- Function: clamp the gear and tail bearing on a tool spindle, and lead coolant into the spindle while it turns at up to 6,000 rpm.
- Datum: rear face of the tail bearing's inner ring, 15 mm bore, on which it presses.
- Spindle: ends 1 mm ahead of the datum. M10x1 thread from there to 10 mm ahead, then a smooth 8 mm bore from 12.5 to 17 mm, to be sealed. A 4 mm coolant way follows.
- Lip seal 20 x 26 x 4: from 0.5 to 4.5 mm behind the datum, running on this part.
- Face seal: a silicon carbide ring, 6 x 9 x 2 mm, is bedded in this part with its running face 5.3 mm behind the datum.
- Clamping: 5.5 kN at 12 Nm.
- Emulsion at 80 bar inside, leakage outside.
- It wears, and is replaced from behind with the spindle in place.
- 300 a year, plus spares.

Two seals meet on this screw, so its head is a running surface as well as a clamp. At 6,000 rpm the lip rubs at 3.14 x 0.020 x 100, about 6.3 m/s, in coolant. That calls for a stainless steel that hardens: 420, turned, with the head induction-hardened and ground to 20 mm.

The head is 5 mm long, enough for the 4 mm seal, with a lead-in for its lip. A recess 1.7 mm deep holds the silicon carbide ring and leaves 0.3 mm standing out.

A 4 mm bore carries the coolant, and with the ring round it the middle of the head has no room for a key. Two 2.6 mm holes, 14 mm apart, take a pin spanner between the ring and the lip's track.

Ahead of the thread a plain stem with an O-ring closes the spindle's 8 mm bore, which keeps 80 bar off the thread. The weakest section that carries the clamping is the 8.4 mm run-out under the head. With the bore it has 43 mm², so clamping pulls it at 5,500 / 43, about 128 MPa.

The model, in build123d:

```python
"""Tail screw. Clamps shim, bevel gear, spacer and tail cone at 12 Nm, and carries the wearing faces of both rear seals"""

from collections import namedtuple
from build123d import *

Holes = namedtuple("Holes", "places along d depth thread counterbore countersink reamed", defaults=(None, None, None, False))
Z = Vector(0, 0, 1)
GAP = 0.1
LEAD, LEAD_D = 0.7, 0.8  # 30 degree lead-in for bearings and seals: its length, and what it takes of the diameter
RELIEF = 1.6
POINT = 0.18
TAIL_SEAL = (20, 26, 4)
SEAL_RING = (6, 9, 2)
SPINDLE_BORE = 4
RING_SUNK, STEM_D, STEM_PLAY, STEM_GROOVE = 1.7, 8, 0.04, (6.4, 1.5)
TAIL_HEAD, TAIL_THREAD, TAIL_L, TAIL_GROOVE_AT = 5, (10, 1, 8.5), 16, -15  # the screw counts from under its head
TAIL_PIN_HOLES = Holes([(x, 0, TAIL_HEAD) for x in (-7, 7)], -Z, 2.6, 2.5)  # for a pin spanner


def spun(*points, mode=Mode.ADD, on=Plane.XY):
    """Revolves an outline of (diameter, z) about the normal of a plane."""
    with BuildSketch(on.location * Plane.XZ.location) as outline:
        Polygon(*[(d / 2, z) for d, z in points], align=None)
    revolve(outline.sketch, Axis(on.origin, on.z_dir), mode=mode)


def drill(*groups):
    """Sinks each group of holes, with its point, thread, counterbore and countersink."""
    for h in groups:
        steps = [step for step in (h.counterbore, h.thread and h.thread[::2], (h.d, h.depth)) if step]
        mouth = h.countersink or steps[0][0]
        wall, top = [(mouth, 0)] * bool(h.countersink), (mouth - steps[0][0]) / 2
        for d, depth in steps:
            wall, top = [*wall, (d, top), (d, depth)], depth
        for place in h.places:
            spun((0, -h.d), (mouth, -h.d), *wall, (0, h.depth + (0 if h.reamed else POINT * h.d)),
                 mode=Mode.SUBTRACT, on=Plane(place, z_dir=h.along))


def groove(d, width, z, depth=1):
    spun((d, z), (d + 2 * depth, z), (d + 2 * depth, z + width), (d, z + width), mode=Mode.SUBTRACT)


(thread, _, length), head, stem = TAIL_THREAD, TAIL_SEAL[0], STEM_D - STEM_PLAY
with BuildPart() as screw:
    spun((0, -TAIL_L), (stem, -TAIL_L), (stem, -length), (thread, 1 - length), (thread, -RELIEF), (thread - RELIEF, -RELIEF),
         (thread - RELIEF, 0), (head, 0), (head, TAIL_HEAD - LEAD), (head - LEAD_D, TAIL_HEAD), (0, TAIL_HEAD))
    groove(*STEM_GROOVE, TAIL_GROOVE_AT)
    with Locations((0, 0, TAIL_HEAD)):
        CounterBoreHole(SPINDLE_BORE / 2, (SEAL_RING[1] + GAP) / 2, RING_SUNK)
    drill(TAIL_PIN_HOLES)

result = screw.part
```
